A microscope camera is raised and lowered by a hand slide that stands upright. This part holds that slide on a horizontal table. Two a year.

Datum: the heel, the lower edge of the upright mounting face; x runs inward over the table, y from the middle, z up.
- Table below: M6 threads at x = 38.3, y = ±25, 8 mm deep, bolted from above with 12 mm washers.
- Upright slide against the face x = 0: a base 64 mm wide, centred at z = 45. Its four M6 x 12 screws, at y = ±12.5, z = 20 and 70, come from the slide's side and stand out 6.7 mm.
- The slide's moving part passes 1 mm outside x = 0 and runs down past the heel, so nothing may project there.
- The camera, 0.3 kg, hangs 63 mm outside the face.
- A hand on the slide's micrometer may push with 20 N at z = 169. The picture should hardly move.

Strength is easy here; lean is the problem. A bare leg 72 mm wide and 8.5 mm thick would tilt by up to 0.7 mrad under the 20 N push, which moves the camera by 0.04 mm. A strut at 45 degrees ties the leg to the sole and stops most of that.

The strut is 35 mm wide and 9 mm thick. The M6 washers at y = ±25 begin at 19 mm, so they clear it by 1.5 mm. A triangular window behind it takes out weight.

The leg's 8.5 mm holds the 6.7 mm of screw that comes through the slide. The sole is 7 mm thick. Both outer faces are flat and square to each other, because the moving slide passes 1 mm away.

The bracket is milled from one block of 6061, opened half way from each side. A welded one would need its faces machined afterwards anyway. Three spare 4.5 mm holes are drilled as well.

The model, in FreeCAD:

```python
"""Angle bracket."""

import math
import FreeCAD as App
import Part
from FreeCAD import Vector

RIGHT = Vector(1, 0, 0)
UP = Vector(0, 0, 1)
SIDES = (-1, 1)
CLEARANCE = {1.6: 2, 2: 2.4, 2.5: 2.9, 3: 3.4, 6: 6.6}


def grid(xs, ys, zs):
    return [Vector(x, y, z) for x in xs for y in ys for z in zs]


def pair(size, middle=0):
    return (middle - size / 2, middle + size / 2)


def frame(us, vs, r):
    return [(us[0], vs[0], r), (us[1], vs[0], r), (us[1], vs[1], r), (us[0], vs[1], r)]


GRID = 25
TABLE_L = 101.6
ANGLE_L, ANGLE_W, ANGLE_H, ANGLE_SOLE, ANGLE_LEG, ANGLE_SLIDE_Z = 65, 72, 76, 7, 8.5, 45
STRUT_W, STRUT_RUN, STRUT_T, STRUT_R = 35, 54, 9, 4.5
STRUT_INNER = STRUT_RUN - STRUT_T * math.sqrt(2)
STRUT_WINDOW = [(ANGLE_LEG, ANGLE_SOLE, STRUT_R), (ANGLE_LEG + STRUT_INNER, ANGLE_SOLE, STRUT_R), (ANGLE_LEG, ANGLE_SOLE + STRUT_INNER, STRUT_R)]  # x, z, radius
ANGLE_CORNER = frame((ANGLE_LEG, ANGLE_L + 10), (ANGLE_SOLE, ANGLE_H + 10), STRUT_R)
STRUT_SLOPE = [(ANGLE_LEG + STRUT_RUN, ANGLE_SOLE, STRUT_R), *ANGLE_CORNER[1:], (ANGLE_LEG, ANGLE_SOLE + STRUT_RUN, STRUT_R)]

# Groups of holes: places, direction, diameter, depth
ANGLE_BOLTS = (grid([TABLE_L / 2 - GRID / 2], pair(2 * GRID), [0]), UP, CLEARANCE[6], ANGLE_SOLE)
ANGLE_TAPS = (grid([0], pair(GRID), pair(2 * GRID, ANGLE_SLIDE_Z)), RIGHT, 6, ANGLE_LEG)
ANGLE_SPARES = [(grid([TABLE_L / 2], pair(2 * GRID), [0]), UP, 4.5, ANGLE_SOLE),  # in the sole
                ([Vector(0, 0, ANGLE_SLIDE_Z + GRID / 2)], RIGHT, 4.5, 2 * ANGLE_LEG)]  # through the strut's head


def drill(part, *groups):
    """Cuts groups of holes into the part."""
    return part.cut([Part.makeCylinder(d / 2, depth, at, way)
                     for places, way, d, depth in groups for at in places])


def outline(y, corners):
    """A face across y through rounded corners (x, z, radius)."""
    points = [Vector(x, y, z) for x, z, r in corners]
    arcs = []
    for i, (x, z, r) in enumerate(corners):
        corner = points[i]
        back = (points[i - 1] - corner).normalize()
        ahead = (points[(i + 1) % len(points)] - corner).normalize()
        half = back.getAngle(ahead) / 2
        reach = r / math.tan(half)
        middle = (back + ahead).normalize() * (r / math.sin(half) - r)
        arcs.append(Part.Arc(corner + back * reach, corner + middle, corner + ahead * reach).toShape())
    edges = []
    for i, arc in enumerate(arcs):
        following = arcs[(i + 1) % len(arcs)]
        start = arc.valueAt(arc.LastParameter)
        end = following.valueAt(following.FirstParameter)
        edges += [arc, Part.LineSegment(start, end).toShape()]
    return Part.Face(Part.Wire(edges))


bracket = Part.makeBox(ANGLE_L, ANGLE_W, ANGLE_H, Vector(0, -ANGLE_W / 2, 0))
for s in SIDES:  # only the sole and the leg are left beside the strut
    bracket = bracket.cut(outline(s * STRUT_W / 2, ANGLE_CORNER).extrude(Vector(0, s * ANGLE_W, 0)))
for opening in (STRUT_SLOPE, STRUT_WINDOW):
    bracket = bracket.cut(outline(-STRUT_W / 2, opening).extrude(Vector(0, STRUT_W, 0)))
bracket = drill(bracket.removeSplitter(), ANGLE_BOLTS, ANGLE_TAPS, *ANGLE_SPARES)

result = bracket.removeSplitter()
Part.show(result)
```
